A drone's camera head tilts between two side supports. This is the left one, and it closes the housing over the drive. Datum: tilt axis at the head's middle; x left, y to the tail, z up.

- The head's side is at x 9.3. Its trunnion, 3.2 mm across, reaches x 14.6 and turns through 90°.
- The opposite housing half ends at x 9.55 and takes a 1.2 x 5 mm screw at y 9.4, z 4.2. Its lug stands behind y 28.5, out to x 11.6, from z -6.7 to -5.4.
- A circuit board, out to x 11.3, has its top at z -6.7 from y 20 on.
- A link, x 9.6 to 11.9, moves beside the head, all of it below z -1. Its ends stay within 5.4 mm of the tilt axis and of a parallel axis at y 15.3.
- A servo, cemented into the opposite half, lies at y 11.2 to 27.2, with its near face at x 2.9; it must not lift.
- The body's opening leaves x 13.3 and z ±6.8; only ahead of y 8 may the part stand further out.
- Drive force on the trunnion: up to 8 N.
- 100,000 a year.

Bearing, link cover and servo clamp lie along one direction, so a single shallow ABS tray can serve all three. It is injection moulded in two halves that open along the tilt axis.

The tray is rounded about that axis at 6.7 mm and runs back to y 28.4. Its walls are 1.1 mm, which leaves 2.55 mm of depth for the 2.3 mm link and keeps it from sliding off its pins.

That thin wall would be a poor bearing. A round boss, 5.6 mm across, stands out to x 15.9 ahead of the body, where there is room. The trunnion then runs about 2.5 mm deep in a 3.3 mm bore, closed at the end against dirt. A 0.3 mm lead-in helps it find the bore. The boss is about 1.2 mm thick round the bore and 1.1 mm over its end, close to the tray's walls. At 8.4 mm across it would be 2.55 mm thick round the bore, over twice those walls, and would sink and cool slowly.

A slim post at y 24.2 reaches in to 0.05 mm from the servo and stops its rear end from lifting; the cement holds the front. The screw's head is sunk in a boss at y 9.4, above the link's path. One screw alone would let the tray turn about it, but the circuit board under its rear end stops it one way and the lug, 0.1 mm behind it, the other.

The part in CadQuery (millimetres):

```python
"""Camera cheek."""

import cadquery as cq

WALL = 1.2  # under the screw's head
RIM = 1.1
DRAFT = 0.6
SEAM = 0.05  # play at a stop or a closed seam
LEAD_IN = 0.3
TAP = {1.2: (0.95, 1.4, 2.5), 1.4: (1.1, 1.6, 2.9)}  # thread-forming screws: pilot, clearance hole, counterbore
CHEEK_R, CHEEK_X, CHEEK_BOSS = 6.7, (9.55, 13.2), (5.6, 15.9)  # the boss is about as thick round its bore as the walls
TRUNNION_D, TRUNNION_X = 3.2, 14.6
LINK_L = 15.3
TILT_PLAY = 0.1  # in the link's eyes and on the trunnions
SERVO = (15, 16, 8.2)
SERVO_AXIS = 4.1
SERVO_X = -12.1
BRACKET_END, BRACKET_SCREW = 28.4, (9.4, 4.2)
SERVO_Y = (LINK_L - SERVO_AXIS, LINK_L - SERVO_AXIS + SERVO[1])


def cone(start, end, d, d_end):
    """A cone between two points."""
    way = cq.Vector(*end) - cq.Vector(*start)
    return cq.Workplane(obj=cq.Solid.makeCone(d / 2, d_end / 2, way.Length, cq.Vector(*start), way))


def rod(x0, x1, centre, d):
    """A cylinder along X."""
    return cq.Workplane("YZ", origin=(x0, *centre)).circle(d / 2).extrude(x1 - x0)


def cheek_body(inset, x0, x1):
    """The left cheek and the side plate behind it, from its open side x0 outward."""
    r = CHEEK_R - inset
    return (
        cq.Workplane("YZ", origin=(x0, 0, 0))
        .moveTo(0, -r)
        .lineTo(BRACKET_END - inset, -r)
        .lineTo(BRACKET_END - inset, r)
        .lineTo(0, r)
        .threePointArc((-r, 0), (0, -r))
        .close()
        .extrude(x1 - x0, taper=DRAFT)
    )


def bare_cheek():
    inner, outer = CHEEK_X
    bore_d = TRUNNION_D + TILT_PLAY
    return (
        cheek_body(0, inner, outer)
        .faces(">X").edges().fillet(0.9)
        .union(cone((outer - 0.5, 0, 0), (CHEEK_BOSS[1], 0, 0), CHEEK_BOSS[0] + 0.2, CHEEK_BOSS[0]))
        .faces(">X").edges().fillet(0.6)
        # The room for the link, and the trunnion's bearing with its lead-in
        .cut(cheek_body(RIM, inner, -SERVO_X))
        .cut(rod(inner, TRUNNION_X + 0.15, (0, 0), bore_d))
        .cut(cone((-SERVO_X, 0, 0), (LEAD_IN - SERVO_X, 0, 0), bore_d + 2 * LEAD_IN, bore_d))
    )


def make_camera_cheek():
    """The left cheek, which shuts in the link and holds the servo down."""
    inner, outer = CHEEK_X
    peg_y = SERVO_Y[1] - 3
    return (
        bare_cheek()
        .union(cone((0.3 - SERVO_X, *BRACKET_SCREW), (inner, *BRACKET_SCREW), 4.6, 4.5))
        .union(cone((0.3 - SERVO_X, peg_y, 0), (SERVO_X + SERVO[0] + SEAM, peg_y, 0), 2.3, 2))
        .cut(rod(inner + WALL, outer, BRACKET_SCREW, TAP[1.2][2]))
        .cut(rod(inner, outer, BRACKET_SCREW, TAP[1.2][1]))
    )


result = make_camera_cheek()
```
